This nut moves a carriage along a 15 mm shaft of 16 mm right-hand lead; 50 of its 71 balls (2.778 mm, on a 15.3 mm circle) pass 2 kN, or 14.8 kN at rest, to a housing with a 28 H7 bore and M5 threads to DIN 69051-5 form B, size 16. From its axis and mid-length, balls leave the shaft at ±21.85 mm and return 11.5 mm from the axis, turned by moulded inserts 19 to 26.8 mm out, rounded 1.56 mm about (7.5, 0), (7.65, 8.59), (6.7, 9.4) and (−3.8, 9.2), x through the pick-up, each held by an M2 x 10 screw at (3.95, 8.86) that reaches 4.2 mm beyond it. Wipers 23.5 mm across and 3 mm thick, with 24.4 mm rims, close the ends against chips; an M6 nipple feeds grease, length may reach 70 mm, and 10,000 are needed yearly.

Rolling contact needs a hard raceway, while the thin walls and small threads must stay tough. I choose 16MnCr5, turned from bar and case-hardened in the bore only.

The raceway is a gothic arch of 1.47 mm radius, 0.53 ball diameters, so thrust either way meets a flank at 45 degrees. It runs right through the 15.8 mm bore, which clears the shaft by 0.4 mm a side.

The return hole is 3.1 mm, leaving 0.89 mm of steel to the raceway and 0.95 mm to the outside. The insert pockets open to the end faces, so an end mill reaches them, and their 1.6 mm corners leave the inserts 0.04 mm of play. Outside them the wall thins to 0.35 mm at the plain end's chamfer, the weakest spot.

Each wiper seat has a 24.5 mm groove for the rim and a notch for prising. The grease port enters the flange rim between two bolt holes. At 60 mm long, the nut leaves 10 mm spare.

The model, in build123d:

```python
"""Nut."""

from math import acos, asin, atan, atan2, cos, degrees, hypot, pi, radians, sin, sqrt
from build123d import *

LEAD = 16
BALL_D = 2.778
PITCH_R = 7.65  # of the ball centres
ARCH_R, CONTACT = 0.53 * BALL_D, 45  # the balls bear at CONTACT degrees once the play is taken up
FLANK = 75  # degrees from the root: the arcs hold the whole contact patch at the static rating
AXIAL_PLAY = 0.04  # set on each screw by the choice of graded balls
LEAD_ANGLE = atan(LEAD / (2 * pi * PITCH_R))
ARCH_BACK = (ARCH_R - BALL_D / 2) * cos(radians(CONTACT))  # an arc's centre from the ball's: radially, and to the side
ARCH_ASIDE = (ARCH_R - BALL_D / 2) * sin(radians(CONTACT)) - AXIAL_PLAY * cos(LEAD_ANGLE) / 4
ARCH_ANGLES = [degrees(asin(ARCH_ASIDE / ARCH_R)), *range(15, FLANK + 1, 10)]
RELIEF_W, RELIEF_DEPTH = 1, 0.2  # wheel run-out at each ground shoulder
NUT_L, BODY_D, BODY_CHAMFER = 60, 27.99, 0.5
FLANGE_D, FLANGE_T, FLATS, EDGE = 48, 10, 40, 0.4
BOLT_CIRCLE, BOLT_D, BOLT_STEP = 38, 5.5, 45
BORE_D = 15.8
SEAT_D, SEAT_DEPTH = 23.5, 3  # takes a wiper
SLOT_D, SLOT_W = 24.5, 1.2  # takes the wiper's rim
PRY_D, PRY_AT = 3, (5.5, 10)  # a notch beside the wiper's lug, to prise it out
PORT_D, PORT_CORE, PORT_THREAD, PORT_DEPTH, PORT_ANGLE = 6, 5, 8, 9.5, 157.5  # M6 for a grease nipple DIN 71412
DUCT_D = 2
DUCT_L = 9
DUCT_SLANT = 12
FACE_Z = NUT_L / 2
FLANGE_Z = FACE_Z - FLANGE_T
SEAT_Z = FACE_Z - SEAT_DEPTH
RETURN_R = 11.5
RETURN_D = 3.1
WRAPS = 3
PICKUP_ANGLE = 45
POCKET_R, HEEL_X, HEEL_Y = 1.6, 6.7, 9.4  # corner radius, and the corner that makes room for the bend's outer wall
TAIL_X, TAIL_Y, FLOOR_Z = -3.8, 9.2, 19  # the tail keeps the deflector from turning about its screw
LEAD_IN = 0.15  # the pocket's flat wall closes in on the raceway's root, so that the balls meet no step
RETURN_Y = sqrt(RETURN_R**2 - PITCH_R**2)
SWING = degrees(acos(PITCH_R / RETURN_R))  # from the pick-up to the return hole
PICKUP_Z = (WRAPS / 2 - SWING / 360) * LEAD
POCKET_CORNERS = [(PITCH_R - LEAD_IN, 0), (PITCH_R, RETURN_Y), (HEEL_X, HEEL_Y), (TAIL_X, TAIL_Y)]
SCREW_D = 2
SCREW_R = 9.7
SCREW_ANGLE = 66
SCREW_CORE = 1.6
SCREW_THREAD = 5
SCREW_DEPTH = 6.2
PICKUP = Rot(0, 0, PICKUP_ANGLE)
ENDS = [PICKUP, PICKUP * Rot(0, 0, 2 * SWING) * Rot(180, 0, 0)]  # flange end, plain end
PORT = Rot(0, 0, PORT_ANGLE) * Pos(FLANGE_D / 2, 0, FACE_Z - FLANGE_T / 2) * Rot(0, 90, 0)
DUCT = PORT * Pos(0, 0, -PORT_DEPTH / 2) * Rot(0, -DUCT_SLANT, 0)
SCREW = Rot(0, 0, SCREW_ANGLE) * Pos(SCREW_R, 0, 0)  # in a pocket
UPWARD, DOWNWARD = ((Align.CENTER, Align.CENTER, end) for end in (Align.MIN, Align.MAX))


def groove_at(z):
    """Carries a section in the XZ plane to where the loaded groove passes height z, in a pocket's coordinates."""
    return Pos(0, 0, z) * Rot(0, 0, 360 * (z - PICKUP_Z) / LEAD)


def arch(side, angle):
    """A flank's point, angle degrees from the root, as (r, z) in a plane through the axis. side: -1 shaft, 1 nut."""
    out, across = PITCH_R + side * (ARCH_R * cos(radians(angle)) - ARCH_BACK), ARCH_R * sin(radians(angle)) - ARCH_ASIDE
    ahead = across * sin(LEAD_ANGLE)
    return hypot(out, ahead), across * cos(LEAD_ANGLE) + LEAD * atan2(ahead, out) / (2 * pi)


def nut_groove():
    """The arch, run out into the bore."""
    with BuildSketch(Plane.XZ) as section:
        with BuildLine():
            flank = Spline(*[arch(1, angle) for angle in ARCH_ANGLES])
            Polyline(flank @ 1, flank @ 1 + (flank % 1) * 0.3, (PITCH_R, 0))
            mirror(about=Plane.XZ)
        make_face()
    return section.sketch.face()


def coil(section, turns=1):
    """A section in the XZ plane, swept along the lead."""
    return Solid.sweep(section, Edge.make_helix(LEAD, turns * LEAD, PITCH_R), is_frenet=True)


def pocket(play=0):
    """Outline of a deflector's pocket: along the balls' way, round the heel, and on to the tail."""
    with BuildSketch() as outline:
        Polygon(*POCKET_CORNERS, align=None)
        offset(amount=POCKET_R - play)
    return outline.sketch


r, outline = BODY_D / 2, pocket()
groove = coil(nut_groove())  # in one start; traced on the lathe and polished instead of ground
with BuildPart() as nut:
    with BuildSketch(Plane.XZ):
        Polygon((BORE_D / 2, -FACE_Z), (r - BODY_CHAMFER, -FACE_Z), (r, BODY_CHAMFER - FACE_Z), (r, FLANGE_Z - RELIEF_W),
                (r - RELIEF_DEPTH, FLANGE_Z - RELIEF_W), (r - RELIEF_DEPTH, FLANGE_Z), (FLANGE_D / 2 - EDGE, FLANGE_Z),
                (FLANGE_D / 2, FLANGE_Z + EDGE), (FLANGE_D / 2, FACE_Z), (BORE_D / 2, FACE_Z), align=None)
    revolve(axis=Axis.Z)
    Box(2 * FLANGE_D, FLATS, 2 * NUT_L, mode=Mode.INTERSECT)
    chamfer(nut.faces().sort_by(Axis.Z)[-1].outer_wire().edges(), EDGE)
    with Locations((0, 0, FACE_Z)), PolarLocations(0, 2), PolarLocations(BOLT_CIRCLE / 2, 3, -BOLT_STEP, 3 * BOLT_STEP):
        CounterSinkHole(BOLT_D / 2, BOLT_D / 2 + EDGE, FLANGE_T, 90)
    for end in ENDS:
        with Locations(end * Pos(0, 0, SEAT_Z)):
            Cylinder(SEAT_D / 2, SEAT_DEPTH, align=UPWARD, mode=Mode.SUBTRACT)
            Cylinder(SLOT_D / 2, SLOT_W, align=UPWARD, mode=Mode.SUBTRACT)
            with Locations(PRY_AT):
                Cylinder(PRY_D / 2, SEAT_DEPTH, align=UPWARD, mode=Mode.SUBTRACT)
        with BuildSketch(Plane(end * Pos(0, 0, FLOOR_Z))):
            add(outline)
        extrude(amount=FACE_Z - FLOOR_Z, mode=Mode.SUBTRACT)
        with Locations(end * SCREW * Pos(0, 0, FLOOR_Z)):
            Hole(SCREW_D / 2, SCREW_THREAD)
            Hole(SCREW_CORE / 2, SCREW_DEPTH)
    with Locations(PICKUP * Pos(PITCH_R, RETURN_Y)):
        Hole(RETURN_D / 2)
    for turn in range(-2, 2):
        add(PICKUP * groove_at(turn * LEAD) * groove, mode=Mode.SUBTRACT)
    with Locations(PORT):
        CounterSinkHole(PORT_D / 2, PORT_D / 2 + EDGE, PORT_THREAD, 90)
        Hole(PORT_CORE / 2, PORT_DEPTH)
    with Locations(DUCT):
        Cylinder(DUCT_D / 2, DUCT_L, align=DOWNWARD, mode=Mode.SUBTRACT)

result = nut.part
```
